Fitters need to identify a small pneumatic gripper while it hangs on a robot. The marking goes on the rear body, a hard-anodised cylinder 45 mm across.

- The free surface is 22 mm long and runs 42 mm round the body, between switch grooves and the line of the first jaw.
- It must follow the curve and stay down at 5 to 90 °C, with some grease and handling.
- It mustn't add more than 0.5 mm to the radius.
- It has to take a line or two of type and serial number.
- It goes on last, after the gripper has passed its test. 1,000 are used a year.

Because the label goes on after the test, it is a self-adhesive film and needs no holes in the body. PET film stands the heat and grease. It is laser cut, which needs no die at this volume.

The film is 24 mm long, 7.5 mm wide and 0.3 mm thick. That holds a line or two of small type and lies well within the free surface. It wraps about 61° of the body. The ends are full half-rounds, since square corners on a curved surface are the first to lift.

The model, in CadQuery:

```python
"""Label. A film with round ends that lies on the cylinder; X points out through its middle."""

import math
import cadquery as cq

body_d = 45
body_r = body_d / 2
label_l, label_w = 24, 7.5
label_t = 0.3


def polar(radius, angle):
    return radius * math.cos(math.radians(angle)), radius * math.sin(math.radians(angle))


def radial_plane(angle, x, z=0):
    """Looks outward at that angle, x from the axis; its X runs round the body and its Y along it."""
    return cq.Plane(origin=(*polar(x, angle), z), xDir=(*polar(1, angle + 90), 0), normal=(*polar(1, angle), 0))


half = math.degrees((label_l - label_w) / 2 / (body_r + label_t / 2))
label = (
    cq.Workplane("XZ")
    .center(body_r, 0)
    .rect(4, label_w)
    .revolve(2 * half, (-body_r, 0), (-body_r, 1))
    .rotate((0, 0, 0), (0, 0, 1), -half)
)
for angle in (half, -half):
    label = label.union(cq.Workplane(radial_plane(angle, body_r)).circle(label_w / 2).extrude(1.5, both=True))
label = label.intersect(cq.Workplane("XY").circle(body_r + label_t).extrude(body_d / 2, both=True))
label = label.cut(cq.Workplane("XY").circle(body_r).extrude(body_d / 2, both=True))

result = label
```
